This is the right half of a toy dinosaur's lower jaw, which a child opens and shuts by 16°; it must stay where it is left.

Datum: hinge axis; x rearward, z up, y right from the middle plane; angles from rearward, turning up; jaw open; mm.
- Head's ear: y 26.8 to 30, bore 5.3. A seat 7.34 across and 1.8 deep in its outer end takes a 5 x 1.5 rubber ring. Round the hinge the head leaves a recess 17.6 across inside the ear.
- Stop slot in the ear: radius 6.5, 3 wide, from 239° to 305°.
- Cap: inner face at y 30.2; socket 5.1 across, 1.2 deep, with a 0.5 flat; one 2.2 x 6.5 screw.
- Left half: screw boss 4.6 across with a 1 mm spigot, at x -25.5, z -27; a 2.2 x 9.5 screw goes into it from the right.
- Lower teeth: tabs 1.6 thick on the left half's 2.2 pegs, at -52.5, -29.3 and -35, -25.
- Load: 70 N down at the chin, 67 ahead, shared by both halves.
- 60,000 a year.

Hinge, stop and shell come out of one ABS moulding that opens sideways, along the hinge axis. No separate pin is needed.

The hub is 16.2 mm across and 3.6 thick, and ends at y 26.5, 0.3 mm short of the ear. From it a 5 mm peg runs to y 31.4. The rubber ring is squeezed to 1.17 mm round it and holds the pose. A flat on the peg's end turns the cap with the jaw, so friction can't undo the screw.

A curved lug, 2.4 mm wide and 50° long, stops the jaw in the slot. The chin's pull gives this half 35 x 67 = 2,350 N·mm, or 360 N at 6.5 mm. Over the lug's 13.6 mm² that is 26 MPa in shear, close to what ABS bears, so it must be tested.

The shell is 2.2 mm thick, which leaves 1.5 under a decorative panel sunk by 0.7. A tube takes the screw from this side, and sockets receive the other half's spigot and pegs.

CAD program (CadQuery, mm):

```python
"""Jaw right. The origin lies on the toy's middle plane, 68.5 behind the hinge axis and 149 below it. The half is built toward -y and mirrored to the right at the end."""

import math
from itertools import accumulate
import cadquery as cq

WALL = 2  # shells
DRAFT, PIN_DRAFT = 1.5, 0.7  # degrees: outer walls; bosses, ribs and cores
GAP = 0.2  # between mouldings that lie against each other
FAR = 70  # beyond every shell
SCREW_D, PILOT_D, CLEAR_D = 2.2, 1.8, 2.4
BOSS_D, WELL_D, TUBE_D = 4.6, 4.8, 7.8
SPIGOT, SEAT_W = 1, 3.5
PEG_D, PEG_L, PEG_BOSS_D = 2.2, 3, 4.3
TAB_GAP = 2
STOP_SPAN = 50
KEY_L, KEY_FLAT = 1.2, 0.5  # the flatted end of a hinge's peg, which carries its cap round so that the screw stays tight
JAW_HINGE = (-68.5, 149)
EAR_W = (26.8, 30)
JAW_HUB_R = 8.1
JAW_HUB_W = 26.5
JAW_PEG_D = 5
JAW_STOP = (6.5, 2.4)
JAW_STOP_AT = 280
CAP_W = EAR_W[1] + GAP
JAW = [(-134.5, 118.5, 5, 119.2, 9.5, 122, 10, 125, 0.1, -0.3), (-127, 113, 8, 114, 13.5, 121.5, 14, 125.5, 0.05, -0.12), (-117, 111, 9, 112, 18.3, 123, 18.7, 129, 0, 0),
       (-106, 114, 11, 115, 22.3, 127, 22.4, 137.5, 0, 0), (-93, 113.5, 14, 115, 26, 133, 25.4, 150, 0, 0), (-78, 113.5, 17, 115, 26.6, 137, 25.8, 156, 0, 0), (-62, 113.5, 17, 115, 26.6, 137, 25.8, 156, 0, 0)]
JAW_REAR = [(-90, 107), (-69.5, 141), (-71, 165), (-40, 165), (-40, 107)]
JAW_PANEL = [(-140, 120.4), (-132.5, 120.6), (-121.4, 122.2), (-108.5, 124), (-102, 130.3), (-100.5, 129.6), (-98, 131.3), (-93.5, 129.4), (-94.8, 127), (-92.2, 125.2), (-89.7, 127.2), (-85.3, 125),
             (-86.6, 122.8), (-78, 117.5), (-78, 100), (-140, 100)]  # the sunken underside
JAW_SCREW = (-94, 122)
MOUTH_AT, MOUTH_TILT = (-134, 122), 15
MOUTH_TABS = [(12, -5.6), (30, -6)]  # u, h


def slope(degrees):
    return math.tan(math.radians(degrees))


def curve(loop):
    """A smooth line inside a polygon of (point, r): r rounds that corner tightly, 0 as widely as it can."""
    poles = []
    for k, (p, r) in enumerate(loop):
        legs = [loop[k - 1][0] - p, loop[(k + 1) % len(loop)][0] - p]
        before, after = (p + leg * min(2 * r / leg.Length, 0.45) for leg in legs)
        poles += [before, p, after] if r else [p]
    # the line touches the polygon of its poles halfway along each inner side
    middles = [(a + b) * 0.5 for a, b in zip(poles[1:-2], poles[2:-1])]
    runs = [b - a for a, b in zip(poles, poles[1:])]
    return cq.Edge.makeSpline(
        [poles[0], *middles, poles[-1]],
        tangents=[runs[0] * 2, *runs[1:-1], runs[-1] * 2],
        parameters=[float(k) for k in range(len(runs))],
        scale=False,
    )


def facing(points):
    total = cq.Vector(0, 0, 0)
    for a, b in zip(points, points[1:]):
        total = total + (a - points[0]).cross(b - points[0])
    return total.normalized()


def inward(points, closed):
    """For each corner of a flat polygon, the move that takes its sides in by 1."""
    normal = facing(points)
    sides = [normal.cross((b - a).normalized()) for a, b in zip(points, points[1:] + points[:1])]
    moves = [(a + b) * (1 / max(1 + a.dot(b), 0.05)) for a, b in zip(sides[-1:] + sides, sides)]
    if not closed:
        chord = (points[-1] - points[0]).normalized()
        moves[0], moves[-1] = chord * (1 / chord.dot(sides[0])), chord * (1 / chord.dot(sides[-2]))
    return moves


def ring(outline, height, inset=0.0):
    """An outline of (x, z) at that height toward the left, drawn in by inset."""
    points = [cq.Vector(x, -height, z) for x, z in outline]
    return [p + move * inset for p, move in zip(points, inward(points, True))]


def flat(edges):
    return cq.Face.makeFromWires(cq.Wire.assembleEdges(edges))


def sewn(faces):
    return cq.Workplane(obj=cq.Solid.makeSolid(cq.Shell.makeShell(faces)))


def sheet(loops):
    """The skin through a row of arches."""
    wires = [cq.Wire.assembleEdges([curve(loop)]) for loop in loops]
    return next(face for face in cq.Solid.makeLoft(wires).Faces() if face.geomType() != "PLANE")


def through(rows):
    """A row as a function of 0 to 1, on curves that pass through the given rows and never overshoot them."""
    steps = [math.dist(a, b) for a, b in zip(rows, rows[1:])]
    rates = [[(v - u) / h for u, v in zip(a, b)] for a, b, h in zip(rows, rows[1:], steps)]
    slopes = [rates[0], *([2 * p * q / (p + q) if p * q > 0 else 0 for p, q in zip(a, b)] for a, b in zip(rates, rates[1:])), rates[-1]]
    starts = [0, *accumulate(steps)]

    def row(share):
        k = sum(start <= share * starts[-1] for start in starts[1:-1])
        t, h = (share * starts[-1] - starts[k]) / steps[k], steps[k]
        return [(1 + 2 * t) * (1 - t) ** 2 * a + t * (1 - t) ** 2 * h * p + t * t * (3 - 2 * t) * b + t * t * (t - 1) * h * q
                for a, b, p, q in zip(rows[k], rows[k + 1], slopes[k], slopes[k + 1])]
    return row


def stations(count, first=0.0, last=1.0):
    """Where a loft takes its sections: evenly, and closer at both ends, which keeps them from rippling."""
    fine = [0, 0.25, 0.5]
    return [first + (last - first) * s / count for s in (*fine, *range(1, count), *(count - s for s in fine[::-1]))]


def hull(rows, section, wall, radius, count):
    """A body lofted through arches, section(*row), and shut across their feet. wall moves its skin in.
    radius: that of the front end's edge. The room inside runs out through the rear end."""
    row, tiny = through(rows), 0.002

    def cut_at(share):
        loop, a, b = (section(*row(share + d)) for d in (0, -tiny, tiny))
        points = [p for p, _ in loop]
        normal = facing(points)
        rises = [abs((q[0] - p[0]).dot(normal)) for p, q in zip(a, b)]
        runs = [(q[0] - p[0]) * (1 / rise) for p, q, rise in zip(a, b, rises)]
        moved = [(p + move * (wall * math.hypot(1, 1.8 * math.tanh(run.dot(move.normalized()) / 1.8))), r)
                 for (p, r), move, run in zip(loop, inward(points, False), runs)]
        return moved, runs, sum(rises) / len(rises) / (2 * tiny)

    edge = max(radius - wall, 0.4)
    first = -(radius - wall - edge) / cut_at(0)[2]
    last = 1 + bool(wall) / cut_at(1)[2]
    body = [cut_at(share)[0] for share in stations(count, first, last)]

    front, runs, _ = cut_at(first)
    ahead = [[(p - run * (edge * f), r) for (p, r), run in zip(front, runs)] for f in (0.7, 1)]
    nose = [[(p + ((loop[0][0] + loop[-1][0]) * 0.5 - p).normalized() * (edge * f), r) for p, r in loop] for loop, f in zip(ahead, (0.3, 1))]

    skins = [sheet([*nose[::-1], front]), sheet(body)]
    rails = [e for skin in skins for e in skin.Edges() if abs(e.Center().y) < 1e-3]
    mouths = [nose[-1], body[-1]]
    chords = [cq.Edge.makeLine(loop[0][0], loop[-1][0]) for loop in mouths]
    return sewn([*skins, flat([*chords, *rails]), *(flat([curve(loop), chord]) for loop, chord in zip(mouths, chords))])


def turned(profile, centre, first=0, span=360):
    """A round body from (radius, height) points, standing on the middle plane; span: how far it goes round from the first angle."""
    c, s = math.cos(math.radians(first)), math.sin(math.radians(first))
    plane = cq.Plane(origin=(centre[0], 0, centre[1]), xDir=(c, 0, s), normal=(s, 0, -c))
    return cq.Workplane(plane).polyline(profile).close().revolve(span, (0, 0, 0), (0, 1, 0))


def post(centre, d, base, top, draft=PIN_DRAFT):
    """A round post or pin, d across at base; it grows toward top by the draft (below 0: it shrinks)."""
    return turned([(0, base), (d / 2, base), (d / 2 + abs(top - base) * slope(draft), top), (0, top)], centre)


def block(outline, base, top, draft=PIN_DRAFT):
    """A sharp-cornered outline at base; it grows toward top by the draft (below 0: it shrinks)."""
    loops = [ring(outline, h, -abs(h - base) * slope(draft)) for h in (base, top)]
    sides = [[loops[0][k - 1], loops[0][k], loops[1][k], loops[1][k - 1]] for k in range(len(outline))]
    return sewn([cq.Face.makeFromWires(cq.Wire.makePolygon(points, close=True)) for points in (*loops, *sides)])


def barrel(centre, d, base, ridge, top):
    """A disc that is widest at the ridge, where the mould parts."""
    return turned([(0, base), *((d / 2 - abs(h - ridge) * slope(DRAFT), h) for h in (base, ridge, top)), (0, top)], centre)


def box(u0, u1, v0, v1):
    return [(u0, v0), (u1, v0), (u1, v1), (u0, v1)]


def pilot(at, base, length, shank=1):
    """The cored hole for a tapping screw, with its lead-in."""
    way = math.copysign(1, length)
    return turned([(0, base - way * shank), (SCREW_D / 2, base - way * shank), (SCREW_D / 2, base), (PILOT_D / 2, base + way * 0.3), (PILOT_D / 2 - abs(length) * slope(0.6), base + length), (0, base + length)], at)


def well(at, face, seat, far, d=WELL_D):
    """A well from seat out to far, and the screw's hole through its floor to face."""
    way = math.copysign(1, far - seat)
    return turned([(0, face - way * 2), (CLEAR_D / 2, face - way * 2), (CLEAR_D / 2, seat), (d / 2, seat), (d / 2 + abs(far - seat) * slope(PIN_DRAFT), far), (0, far)], at)


def stop_lug(centre, r, wide, at, base, top):
    """Part of a flat ring; it narrows toward top by the draft."""
    low, high = wide / 2, wide / 2 - abs(top - base) * slope(PIN_DRAFT)
    return turned([(r - low, base), (r + low, base), (r + high, top), (r - high, top)], centre, at - STOP_SPAN / 2, STOP_SPAN)


def past_flat(centre, r, base, top):
    """What lies beyond the flat that is above a round of radius r."""
    return block(box(centre[0] - r, centre[0] + r, centre[1] + r - KEY_FLAT, centre[1] + r + 1), base, top, 0)


MOUTH = cq.Plane(origin=(MOUTH_AT[0], 0, MOUTH_AT[1]), xDir=(1, 0, slope(MOUTH_TILT)), normal=(-slope(MOUTH_TILT), 0, 1))


def jaw_section(x, bottom, w1, z1, w2, z2, w3, z3, sweep, lean):
    corners = [(0, bottom, 0), (w1, z1, 2), (w2, z2, 0.6), (w3, z3, 0.4), (0, z3 + w3 * slope(DRAFT), 0)]
    return [(cq.Vector(x + sweep * w + lean * (z - 120), -w, z), r) for w, z, r in corners]


def jaw_body(wall=0.0):
    return hull([(*row[:7], row[7] + 5 * bool(wall), *row[8:]) for row in JAW], jaw_section, wall, 1.5, 32)


def in_mouth(u, h):
    point = MOUTH.toWorldCoords((u, 0, h))
    return point.x, point.z


pegs = [in_mouth(*at) for at in MOUTH_TABS]
r, end = JAW_PEG_D / 2, CAP_W + KEY_L

# The room inside, less what stands in it
room = jaw_body(WALL + 0.2).cut(post(JAW_SCREW, TUBE_D, 0, FAR))
for at in pegs:
    room = room.cut(post(at, PEG_BOSS_D, TAB_GAP / 2, FAR, 0.55))

half = (
    jaw_body()
    .cut(block(JAW_PANEL, -1, 40, 1).cut(jaw_body(0.7)))
    .cut(block(JAW_REAR, -1, 40, 1))
    .cut(room)
    .union(barrel(JAW_HINGE, 2 * JAW_HUB_R, JAW_HUB_W - 3.6, JAW_HUB_W - 1.5, JAW_HUB_W))
    .union(turned([(0, JAW_HUB_W), (r + 0.05, JAW_HUB_W), (r, end - 0.3), (r - 0.3, end), (0, end)], JAW_HINGE))
    .union(stop_lug(JAW_HINGE, *JAW_STOP, JAW_STOP_AT, JAW_HUB_W, EAR_W[1] - 0.5))
)

# The screw goes in through a well; the pegs of the left half go into sockets
half = half.cut(post(JAW_SCREW, BOSS_D + 0.25, -1, SPIGOT, -3)).cut(well(JAW_SCREW, SPIGOT, SEAT_W, FAR))
for at in pegs:
    half = half.cut(post(at, PEG_D + 0.1, -1, TAB_GAP / 2 + PEG_L + 1, 0))
half = half.cut(pilot(JAW_HINGE, end, -6.5)).cut(past_flat(JAW_HINGE, r, CAP_W - 0.1, end + 1))

result = half.mirror("XZ")
```
